Four upright posts tie together the three wire shelves of a rack on a mobile robot. From a post's lower end, the shelves' corner collars are centred at 128, 463 and 793 mm, each 30 mm high and gripping through a tapered sleeve of 19 mm bore; at each centre the sleeve has a 2.8 mm pip pointing inward, and a 3 mm spring pin crosses at right angles to it. A post carries 10 N down and 7 N sideways at the top shelf, takes a plug in each end, must stay below a door arm that swings 868 mm above its lower end, and is needed twenty times a year for indoor use.

The sleeves fix the outside at 19 mm, which leaves wall and length to choose.

A wall of 0.6 mm is enough. Taking the post as standing free from the lowest shelf, 7 N on 665 mm gives 4.7 N m. With the pin holes at the stressed edges the section modulus is about 122 mm³, so the stress is under 40 MPa in S235. A post weighs 0.22 kg; a 1 mm wall would add 0.14 kg that the load does not call for.

The length of 810 mm ends 2 mm above the top collar, well under the swinging arm.

At each shelf there is a 3 mm hole in one wall for the pip, which finds the height, and a 3 mm hole through both walls for the pin, which locks it. The tube is sawn, drilled for the pips and chrome-plated. The pin holes are drilled afterwards, with the collar in place, so they line up.

The model, in FreeCAD:

```python
"""Post."""

import FreeCAD as App
import Part
from FreeCAD import Vector

SHELF_ZS = (150, 485, 815)
POST_D = 19
POST_WALL = 0.6
POST_L = 810
POST_Z = 22
PIP_D = 3
LOCK_PIN_D = 3  # a spring pin, ISO 8752, flush through collar, sleeve and post

POST_HOLE_ZS = [z - POST_Z for z in SHELF_ZS]


def tube(d, wall, length):
    outer = Part.makeCylinder(d / 2, length)
    return outer.cut(Part.makeCylinder(d / 2 - wall, length))


post = tube(POST_D, POST_WALL, POST_L)
for z in POST_HOLE_ZS:
    # the pip hole goes through the +x wall only
    post = post.cut(Part.makeCylinder(PIP_D / 2, POST_D, Vector(0, 0, z), Vector(1, 0, 0)))
    # the lock pin hole goes through both walls
    post = post.cut(Part.makeCylinder(LOCK_PIN_D / 2, 2 * POST_D, Vector(0, -POST_D, z), Vector(0, 1, 0)))

result = post
Part.show(result)
```
